- Frame between two upright glass plates; together they form the inner buffer chamber of an electrophoresis tank, at least 0.55 L when filled to z = 190.
- Datum: mid-plane y = 0, centre x = 0. The plates are 200 x 200, stand at z = 3 and lie against y = ±14.
- Each face takes a U gasket 6 wide and 3.5 deep: centre line x ±91, z = 26, corner radius 8, open at z = 202.
- End cheeks sit at x = ±108, held by M5 screws at z = 35, 80, 125, 170 and 202.
- It hangs in the tank on ledges at z = 225, x = ±123 to ±127, in notches 29 wide. Beyond, a plate with its underside at z = 231 has slots 13.4 wide (left) and 9.4 (right), x = 137 to 140.5.
- Contact plugs, M4, stand at (±113, 0), z = 232. Lifting the lid pulls them up with 17 N; the insert weighs 10 N in buffer.
- Platinum wires: cathode at z = 160 in the chamber, anode at z = 9 below it.
- 4 to 45 °C; 1,500 a year.

The lid's pull exceeds the insert's weight, so the frame must snap into the tank. That points to a tough, springy plastic: moulded polycarbonate. Each ear ends in two prongs 1.8 thick with 0.8 barbs. Passing the slot bends them 0.6 at about 19.5 from the root, and as the barbs run the prongs' whole length, the outermost fibre lies 1.5 from the neutral axis: a strain of 3 x 1.5 x 0.6 / 19.5² = 0.7%. The left pair is wider, so the frame goes in one way round only.

Posts and bottom bar are hollow, with 16 mm channels, to keep walls even and weight down. Slides form them. The left post's channel also leads the anode's wire down; a hole near the top of the right post lets the cathode's into the chamber.

A 3 mm baffle splits the chamber and carries the cathode, and a window at its foot levels both halves. Net volume is 166 x 25 x 153 = 0.63 L. A keel of the same thickness carries the anode under the bar. Screw bosses stand inside the posts, cored 20 deep and tapped 16. Plug and lacing holes are drilled afterwards.

The part in CadQuery (millimetres):

```python
"""Core."""

from math import radians, tan
import cadquery as cq

DRAFT = 0.5
TANK_H = 253
FLANGE_WALL = 3
INSERT_Z = 19
CORE_Y, CORE_WALL, CHAMBER_X, CORE_X, NECK_X = 14, 4, 83, 108, 98
BAR_Z, FLOOR_Z, BAFFLE_Z, BAFFLE_T, KEEL_Z = 17, 37, 195, 3, 5
EAR_X, TONGUE_X, EAR_Z, EAR_TOP = 130, 140, 225, 232
FORK_X = 119
FORK_ROOM = 9
PRONG_T, BARB, BARB_ANGLE = 1.8, 0.8, 50  # the four barbs hold with about 20 N
FORK_Y = {-1: 6.5, 1: 4.5}  # the anode's tongue is the wider one, so the insert seats one way only
CHANNEL_Y = 8  # the posts and the bottom bar are hollow
CHANNEL_X, ROOF_Z = CHAMBER_X + CORE_WALL, EAR_TOP - CORE_WALL
FIX_THREAD = 5
FIX_TAPPED = 16
FIX_CORED = 20
FIX_Z = [35 + 45 * i for i in range(4)]
GASKET_X, GASKET_Z, GASKET_TOP, GASKET_R = 91, 26, 202, 8
GASKET_W = 6
GROOVE_DEPTH = 3.5
PLUG_X = 113
PLUG_D = 4
LACE_D = 1.5
CATHODE_Z = 160
ANODE_Z = 9
LACE_X = (80, -80, 76)
FEED_Y = -3
FEED_Z = 226
WAVES = 6
WAVE = 36
CHEEK_H = WAVES * WAVE
CLIP_Z = 202


def drafted(wire, way, taper):
    """The prism from a wire along a vector; a positive taper narrows it, with sharp corners kept sharp."""
    way = cq.Vector(*way)
    end = wire.offset2D(-way.Length * tan(radians(taper)), "intersection")[0].translate(way)
    return cq.Workplane(obj=cq.Solid.makeLoft([wire, end], True))


def gasket_groove():
    outer, inner = [
        cq.Workplane("XY")
        .box(2 * (GASKET_X + grow), GROOVE_DEPTH, GASKET_TOP - GASKET_Z + grow, centered=(True, True, False))
        .edges("|Y and <Z").fillet(GASKET_R + grow)
        .translate((0, 0, GASKET_Z - grow))
        for grow in (GASKET_W / 2, -GASKET_W / 2)
    ]
    return outer.cut(inner)


def side_channel():
    """The hollow of the right post and its ear, and the room in which the tongue springs."""
    hollow = cq.Workplane("YZ", origin=(CHANNEL_X, 0, ROOF_Z / 2)).rect(2 * CHANNEL_Y, ROOF_Z)
    room_h = EAR_TOP - EAR_Z + 4
    room = cq.Workplane("YZ", origin=(FORK_X, 0, EAR_Z - 1 + room_h / 2)).rect(2 * FORK_ROOM, room_h)
    return drafted(hollow.val(), (90, 0, 0), -DRAFT).union(drafted(room.val(), (50, 0, 0), -DRAFT))


def tongue(half):
    """Two springy prongs at the right ear's end; their barbs hold the insert down while the lid is pulled off its plugs."""
    catch, top, low = TANK_H - FLANGE_WALL - INSERT_Z, EAR_TOP - 0.3, ROOF_Z + 0.6
    crest = catch - BARB / tan(radians(BARB_ANGLE))
    points = [(half - PRONG_T, low), (half, low), (half + BARB, crest - 0.2), (half + BARB, crest), (half, catch),
              (half, top), (half - PRONG_T, top)]
    profile = cq.Wire.makePolygon([(TONGUE_X, y, z) for y, z in points], close=True)
    prong = drafted(profile, (FORK_X - TONGUE_X, 0, 0), -DRAFT)
    return prong.union(prong.mirror("XZ"))


def feed_hole():
    """The cathode's way from the right post into the inner chamber."""
    return cq.Workplane(obj=cq.Solid.makeCone(
        LACE_D / 2, LACE_D / 2 + 0.1, CORE_WALL + 2,
        pnt=cq.Vector(CHAMBER_X - 1, FEED_Y, FEED_Z), dir=cq.Vector(1, 0, 0)))


def bottom_channel():
    low, top = -40, FLOOR_Z - CORE_WALL
    low_y = CHANNEL_Y + 0.3
    top_y = low_y - (top - low) * tan(radians(DRAFT))
    return (
        cq.Workplane("YZ")
        .polyline([(-low_y, low), (low_y, low), (top_y, top), (-top_y, top)]).close()
        .extrude(CHANNEL_X, both=True)
    )


def core_moulding():
    half = [(CHAMBER_X, BAR_Z), (CHAMBER_X, KEEL_Z), (CORE_X, KEEL_Z), (CORE_X, CHEEK_H - 4), (NECK_X, CHEEK_H - 4),
            (NECK_X, EAR_Z), (EAR_X, EAR_Z), (EAR_X, EAR_TOP), (CHAMBER_X, EAR_TOP), (CHAMBER_X, FLOOR_Z)]
    outline = half + [(-x, z) for x, z in reversed(half)]
    frame = cq.Wire.makePolygon([(x, 0, z) for x, z in outline], close=True)
    frame = frame.fillet2D(2, [v for v in frame.Vertices() if abs(abs(v.X) - CHAMBER_X) < 1e-6])
    core = drafted(frame, (0, CORE_Y, 0), DRAFT).union(drafted(frame, (0, -CORE_Y, 0), DRAFT))

    # baffle, with the window that levels both halves of the chamber
    window = cq.Workplane("XY").box(24, 2 * BAFFLE_T, 10).edges("|Y").fillet(3).translate((-64, 0, FLOOR_Z + 7))
    baffle = (
        cq.Workplane("XY", origin=(0, 0, FLOOR_Z - 1))
        .box(2 * CHAMBER_X + 2, BAFFLE_T, BAFFLE_Z - FLOOR_Z + 1, centered=(True, True, False))
        .cut(window)
    )
    core = core.union(baffle)

    core = (
        core.cut(side_channel())
        .cut(side_channel().rotate((0, 0, 0), (0, 0, 1), 180))
        .cut(bottom_channel())
        .cut(feed_hole())
        .union(tongue(FORK_Y[1]))
        .union(tongue(FORK_Y[-1]).rotate((0, 0, 0), (0, 0, 1), 180))
    )

    # keel
    keel = cq.Workplane("XY", origin=(0, 0, FLOOR_Z - CORE_WALL)).rect(2 * CHAMBER_X, BAFFLE_T)
    core = core.union(drafted(keel.val(), (0, 0, KEEL_Z + CORE_WALL - FLOOR_Z), DRAFT))

    for side in (1, -1):
        for z in FIX_Z + [CLIP_Z]:
            boss = cq.Solid.makeCone(5, 4.7, CORE_X - CHANNEL_X,
                                     pnt=cq.Vector(side * CHANNEL_X, 0, z), dir=cq.Vector(side, 0, 0))
            core = core.union(cq.Workplane(obj=boss))
        core = core.cut(fix_holes(side, 2.1, FIX_CORED))
        core = core.cut(gasket_groove().translate((0, side * (CORE_Y - GROOVE_DEPTH / 2), 0)))
    return core


def fix_holes(side, radius, depth):
    return (
        cq.Workplane("YZ", origin=(side * CORE_X, 0, 0))
        .pushPoints([(0, z) for z in FIX_Z + [CLIP_Z]])
        .circle(radius)
        .extrude(-side * depth)
    )


core = core_moulding()
for side in (1, -1):
    core = core.cut(fix_holes(side, FIX_THREAD / 2, FIX_TAPPED))
plugs = (
    cq.Workplane("XY", origin=(0, 0, EAR_TOP))
    .pushPoints([(PLUG_X, 0), (-PLUG_X, 0)])
    .circle(PLUG_D / 2 + 0.1)
    .extrude(-(CORE_WALL + 1))
)
laces = (
    cq.Workplane("XZ")
    .pushPoints([(x, CATHODE_Z) for x in LACE_X] + [(-x, ANODE_Z) for x in LACE_X])
    .circle(LACE_D / 2)
    .extrude(BAFFLE_T, both=True)
)

result = core.cut(plugs).cut(laces)
```
